In a prosthetic thumb, a nut on a screw pushes a crank through two equal links, one on each side. You are designing that link, which is also the drive's weak point.

At the nut it turns on a 2.5 mm trunnion, at the crank on a 2 mm pin, 13 mm away. Each link has 1.15 mm of width between the nut's side and the wall of the slot. It swings through a few degrees.

In normal use the pair passes 410 N, pushing or pulling. When somebody forces the thumb, the pair must yield before the screw's thrust bearing reaches its static limit of 830 N, and it must bend out of shape rather than snap. Greased, inside the thumb's housing. 600 a year.

The yield load has to lie between 410 and 830 N, and near the top, to spare the link in ordinary use. Brass C260, rolled about half hard, yields at about 325 MPa and stretches a long way before it breaks. Annealed, it would yield in ordinary use, and fully hard only past the bearing's limit, so the order must name the temper and the yield. The link is cut by laser from 1 mm sheet, which fits the 1.15 mm gap, and its holes are reamed to 2.03 and 2.53 mm.

A waist of 1.15 mm in the middle sets the load: 2 x 1.15 x 1 x 325 = about 745 N. That is 10% under the bearing's limit and 80% over the drive's force. It does not rule out fatigue: 410 N puts 410 / 2.3 = 178 MPa in the waist, and brass stands about 150 MPa for 10^8 full reversals, so the link's life needs a test at that load, pushing and pulling.

The waist must stay the weakest place in tension too. With end radii of 1.7 and 1.95 mm, each hole leaves 1.37 mm of brass in all straight across its centre. If the sides drew in from there at once, the thinnest walls beside the trunnion's hole would come to 2 x 0.547 = 1.09 mm, 5% less than the waist, and those beside the pin's hole to 1.17 mm. So the sides run straight for 1 mm from each hole's centre toward the middle and only then curve in, which keeps 1.37 mm at both holes, 19% more than the waist. From there each side runs in one long arc to the other eye, and the corners where the arc starts point outward, so there is no notch to start a crack. Buckling is near: a strip as thin as the waist, pinned over 13 mm, stands about 600 N against 373 N for each link, so the push load needs a test.

The part in CadQuery (millimetres):

```python
"""Thumb fuse link: a pair yields under 6 to 8 kg on the thumb's tip, before the screw's thrust bearing is overloaded."""

import cadquery as cq

PIN_D = 2
PLAY = 0.03
FUSE_L = 13
FUSE_T = 1
FUSE_R = 1.7
FUSE_NUT_R = 1.95
THUMB_FUSE_WAIST = 1.15
TRUNNION_D = 2.5
EYE_STRAIGHT = 1  # the sides draw in only this far from each hole's centre, so that the waist stays the weakest place

waist = THUMB_FUSE_WAIST

link = (
    cq.Workplane("XZ")
    .moveTo(0, FUSE_NUT_R)
    .threePointArc((-FUSE_NUT_R, 0), (0, -FUSE_NUT_R))
    .lineTo(EYE_STRAIGHT, -FUSE_NUT_R)
    .threePointArc((FUSE_L / 2, -waist / 2), (FUSE_L - EYE_STRAIGHT, -FUSE_R))
    .lineTo(FUSE_L, -FUSE_R)
    .threePointArc((FUSE_L + FUSE_R, 0), (FUSE_L, FUSE_R))
    .lineTo(FUSE_L - EYE_STRAIGHT, FUSE_R)
    .threePointArc((FUSE_L / 2, waist / 2), (EYE_STRAIGHT, FUSE_NUT_R))
    .close()
    .moveTo(0, 0)
    .circle((TRUNNION_D + PLAY) / 2)
    .moveTo(FUSE_L, 0)
    .circle((PIN_D + PLAY) / 2)
    .extrude(FUSE_T / 2, both=True)
)

result = link
```
